This piece holds a servo by its tail in a small robot's arm and joins it to the next link. The same piece serves upper arm and forearm; 20,000 are needed a year.

Datum: the servo's output axis is z, and x runs along the case to its tail.
- Servo: faces at z = ±14, sides at y = ±10.5, tail end at x = 32.5. M2 threads at x = 30.5, y = ±8.5 in both faces. A groove 2.05 wide and 0.8 deep runs in from the tail along the middle of each face and ends round x = 30.5.
- Next link: it bears on the plane x = 37.5. Either a bracket with four M2 screws on a 14 mm circle at 45 degrees and two 2 mm pegs at z = ±6.2, or a plastic hand with 2 mm screws at z = ±10, driven from the servo's side.
- Arm cover: bears at y = ±13.5, with M2 screws at x = 31, z = ±7.5.
- Room inside the cover: 28 mm in y, 38 in z.
- Load: 1.2 N m about z.

Five flats in one piece have to meet a servo, a link and a cover, and at 20,000 a year that is a stamping: 1.5 mm 5052-H32, pierced, blanked and bent into an open box.

Two cheeks take the servo's tail screws. They stand 14.1 mm from the middle, so the servo slides in with 0.1 mm a side and the screws draw them shut. The torque puts 1,200 / (2 x 17) = 35 N on each of the four screws. A half-sheared peg in each cheek runs along the servo's groove and stops it with the holes in line.

The two side flanges present the cover's flats at 13.5 mm. Bare sheet would give the M2 screws only 1.5 mm of thread, so all tapped holes have extruded collars that make it 2.5. The collars point inward and leave the outer faces flat. The web has both hole patterns, so one die serves both links.

The part in OpenSCAD (millimetres):

```openscad
// Arm cradle.

$fn = 96;
eps = 0.01;

SIDES = [1, -1];
SHEET = 1.5;
BEND_R = 1.5;
M2 = 2;
CLEAR = 2.2;
COLLAR_D = M2 + SHEET;  // an extruded collar gives the sheet 2.5 of thread
COLLAR = 1;
PEG_D = 2;  // half-shears locate and clock sheet on sheet
PEG_HOLE = 2.05;
PEG_HIGH = 0.7;
PEG_R = 6.2;
SERVO_FACE = 14;
TAIL_SCREW = 30.5;
SCREW_ROW = 8.5;
HORN_CIRCLE = 7;
FORK_PLAY = 0.1;  // between each face of the servo and its cheek; the screws draw it shut
CRADLE_OUT = 37.5;  // from the servo's axis to the back of its cradle
CRADLE_HALF = 11;
CRADLE_SIDE = 13.5;
COVER_SCREW_X = 31;
COVER_SCREW_Y = 7.5;
HAND_SCREW_Y = 10;

BEND = SHEET + BEND_R;  // what a square bend takes from each outside face
WEB_HOLES = [for (a = [45 : 90 : 315]) HORN_CIRCLE * [cos(a), sin(a)]];
CRADLE_WEB = SERVO_FACE + FORK_PLAY - BEND_R;

half = CRADLE_SIDE - BEND;
wide = COVER_SCREW_Y + 3;

// Where the servo's x lies on a flange of its cradle.
function up_cradle(x) = CRADLE_OUT - BEND - x;

function arc(r, from, step, to) = [for (a = [from : step : to]) [r * cos(a), BEND + r * sin(a)]];

// The two rounded corners at the free end of a flange.
module end_corners(half_width, end, r) {
    for (s = SIDES)
        translate([s * (half_width - r), end - r])
            circle(r);
}

// A flat of the sheet, with M2 taps in collars on its top.
module tapped_panel(taps) {
    difference() {
        union() {
            linear_extrude(SHEET)
                children();
            for (t = taps)
                translate([t[0], t[1], SHEET - eps])
                    cylinder(d = COLLAR_D, h = COLLAR + eps);
        }
        for (t = taps)
            translate([t[0], t[1], -eps])
                cylinder(d = M2, h = SHEET + COLLAR + 2 * eps);
    }
}

// A square bend along x, which runs a little way into the flats at both its ends.
module bend(width) {
    rotate([90, 0, 90])
        linear_extrude(width, center = true)
            polygon(concat(
                [[-eps, 0]],
                arc(BEND, -90, 3.75, 0),
                [[BEND, BEND + eps], [BEND_R, BEND + eps]],
                arc(BEND_R, 0, -3.75, -90),
                [[-eps, SHEET]]
            ));
}

// A bend at the edge whose middle is at, and which faces way (90 is +y).
// The panel's y runs on from the end of the bend.
module flange(at, way, width) {
    translate(at)
        rotate([0, 0, way - 90]) {
            bend(width);
            translate([0, BEND, BEND])
                rotate([90, 0, 0])
                    children();
        }
}

// A cheek on the servo's two tail screws.
module cradle_cheek(root) {
    difference() {
        linear_extrude(SHEET)
            difference() {
                hull() {
                    polygon([[-root, 0], [root, 0], [CRADLE_HALF, 1.6], [-CRADLE_HALF, 1.6]]);
                    end_corners(CRADLE_HALF, up_cradle(27), 2);
                }
                for (s = SIDES)
                    translate([s * SCREW_ROW, up_cradle(TAIL_SCREW)])
                        circle(d = CLEAR);
            }
        translate([0, up_cradle(TAIL_SCREW), -eps])
            cylinder(d = PEG_D, h = PEG_HIGH + eps);
    }
    // runs in the groove of the servo's tail, and stops it in line with its screws
    translate([0, up_cradle(TAIL_SCREW), SHEET - eps])
        cylinder(d = PEG_D, h = PEG_HIGH + eps);
}

// A side flange, which takes the cover's screws.
module cradle_side() {
    tapped_panel([for (s = SIDES) [s * COVER_SCREW_Y, up_cradle(COVER_SCREW_X)]])
        hull() {
            translate([-wide, 0])
                square([2 * wide, 1]);
            end_corners(wide, up_cradle(COVER_SCREW_X - 3), 2);
        }
}

module cradle_web() {
    tapped_panel(WEB_HOLES)
        difference() {
            square([2 * half, 2 * CRADLE_WEB], center = true);
            for (s = SIDES) {
                translate([0, s * HAND_SCREW_Y])
                    circle(d = CLEAR);
                translate([0, s * PEG_R])
                    circle(d = PEG_HOLE);
            }
        }
}

// Holds the shoulder roll or the elbow servo by its tail; its side flanges take the cover's screws.
module arm_cradle_sheet() {
    cradle_web();
    for (s = SIDES) {
        flange([0, s * CRADLE_WEB, 0], s * 90, 2 * half)
            cradle_cheek(half);
        flange([s * half, 0, 0], 90 - s * 90, 2 * wide)
            cradle_side();
    }
}

translate([CRADLE_OUT, 0, 0])
    rotate([0, -90, 0])
        rotate([0, 0, 90])
            arm_cradle_sheet();
```
